Needed: 800 a year, for the hand crank of a motor-driven arm trainer, up to 60 rpm both ways.

- Datum: the middle plane; all distances are along the axis.
- Drive: a gearbox with a hollow output of 17 mm rides on the part at the middle, with a 5 x 5 x 25 mm key. 6 N m, peak 9.
- Bearings: two 6002 (15 x 32 x 9 mm). Inner faces at 45 mm left and 44 mm right. Both inner rings stay fixed on the part.
- Cranks: 10 mm plates with an 11 mm H7 square, inner faces at 65 mm each side, bolted by M6 and free of play.
- Load: 250 N down on one grip, 168.5 mm from the datum, at 95 mm radius.
- The gearbox, both bearings and both cranks must go on from the ends.

Everything goes on from the ends, so the diameters fall outward: 17 mm under the gearbox, 15 mm in the bearings, an 11 mm square for the cranks. Each step is also a shoulder for the next part. Circlips outside the bearings hold the inner rings.

The square is the weakest place. At its root the grip's 250 N has a lever of 103.5 mm: 26 N m, or about 122 MPa with the M6 hole taken off. The crank's 24 N m adds about 85 MPa of shear, together some 190 MPa. C45, with a yield of about 340, carries it when someone leans on the grip.

In use the bending reverses at every turn. The drive's peak of 9 N m can turn at most 95 N down on one grip: 9.8 N m at the root, or about 46 MPa. The crank's 9 N m reverses too and adds about 32 MPa of shear, together some 72 MPa. The sharp root and the pressed crank about double that, to some 145 MPa. C45 bears about 240 in reversed bending, so it lasts. The full 250 N at every turn, as from two hands leaning evenly, would come to some 380 MPa and crack the square in time; the manual must rule that out.

The part is turned, 149 mm long; squares and keyway are milled. The squares measure 11.03 mm, tight in the cranks so that reversing finds no play, with a 0.5 mm lead-in for pressing. They end 0.5 mm inside the crank's outer face, so the bolts draw each crank onto its shoulder.

The part in CadQuery (millimetres):

```python
"""Arm shaft. z runs along the axis to the left, from the middle plane."""

import math
import cadquery as cq

PITCH = {3: 0.5, 4: 0.7, 5: 0.8, 6: 1, 8: 1.25, 10: 1.5}  # ISO metric coarse
CIRCLIPS = {12: (11.5, 1, 1.8, 3.3), 15: (14.3, 1, 2.2, 3.6), 17: (16.2, 1, 2.3, 3.8), 20: (19, 1.2, 2.6, 4), 25: (23.9, 1.2, 3, 4.4), 30: (28.6, 1.5, 3.5, 5)}  # DIN 471: groove, thickness, back, lugs
ARM_KEY = (5, 5, 25, 3)
ARM_BEARING = (15, 32, 9, 20.4)
FLOAT = 1  # of each crank shaft the left bearing is located; the right one stands so far from its housing's shoulder and slides there
CRANK_T = 10
SQUARE_FIT, SQUARE_LEAD = 0.03, 0.5  # the shafts' squares are so much over the cranks' holes, r6 in H7, and have a lead-in; the bolt holds each crank on its shaft's shoulder
ARM_CRANK_Y = 65
ARM_SQUARE = 11
ARM_SEAT = 45
ARM_BORE = 17


def stepped(*steps, lead=0.5):
    """Radius and height along a turned face from steps (diameter, from, to); both ends are chamfered by lead, inward if it is positive."""
    points = [(d / 2, z) for d, start, end in steps for z in (start, end)]
    (r0, z0), (r1, z1) = points[0], points[-1]
    way = math.copysign(abs(lead), z1 - z0)
    return [(r0 - lead, z0), (r0, z0 + way), *points[1:-1], (r1, z1 - way), (r1 - lead, z1)]


def solid(outside):
    return [(0, outside[0][1]), *outside, (0, outside[-1][1])]


def journal(bearing, seat, end, side=1):
    """Steps from a shoulder to a shaft's end: a bearing's seat, k6, and the groove of its circlip."""
    d, groove, thickness, at = bearing[0] + 0.01, *CIRCLIPS[bearing[0]][:2], seat + bearing[2]
    steps = [(d, seat, at), (groove, at, at + thickness + 0.1), (d, at + thickness + 0.1, end)]
    return steps if side > 0 else [(d, -b, -a) for d, a, b in steps[::-1]]


ARM_SHAFT_END = ARM_CRANK_Y + CRANK_T - 0.5
ARM_SHAFT = solid(stepped(*journal(ARM_BEARING, ARM_SEAT - FLOAT, ARM_SHAFT_END, -1), (ARM_BORE - 0.02, FLOAT - ARM_SEAT, ARM_SEAT), *journal(ARM_BEARING, ARM_SEAT, ARM_SHAFT_END)))


def tap(part, face, d, depth):
    """A blind thread, with its core hole two pitches deeper."""
    part = part.faces(face).workplane(origin=(0, 0, 0)).hole(d, depth)
    return part.faces(face).workplane(origin=(0, 0, 0)).hole(round(d - PITCH[d], 1), depth + 2 * PITCH[d])


profile = ARM_SHAFT
square = ARM_SQUARE
root = ARM_CRANK_Y
bolt = 6
key = ARM_KEY
key_at = 0
seat = ARM_BORE

end = profile[-1][1]
across = square + SQUARE_FIT
shaft = cq.Workplane("XZ").polyline(profile).close().revolve(360, (0, 0, 0), (0, 1, 0))
for face, z in ((">Z", end), ("<Z", -end)):
    shaft = (
        shaft.faces(face)
        .workplane(origin=(0, 0, 0))
        .circle(square)
        .rect(across, across)
        .cutBlind(root - end)
    )
    lead_in = (
        cq.Workplane("XZ", origin=(across / 2, 0, z))
        .polygon(4, 2 * SQUARE_LEAD)
        .extrude(square, both=True)
    )
    for angle in range(0, 360, 90):
        shaft = shaft.cut(lead_in.rotate((0, 0, 0), (0, 0, 1), angle))
    shaft = tap(shaft, face, bolt, 2.5 * bolt)

keyway = (
    cq.Workplane("YZ")
    .workplane(offset=seat / 2 - key[3])
    .center(0, key_at)
    .slot2D(key[2], key[0], 90)
    .extrude(key[1])
)
result = shaft.cut(keyway)
```
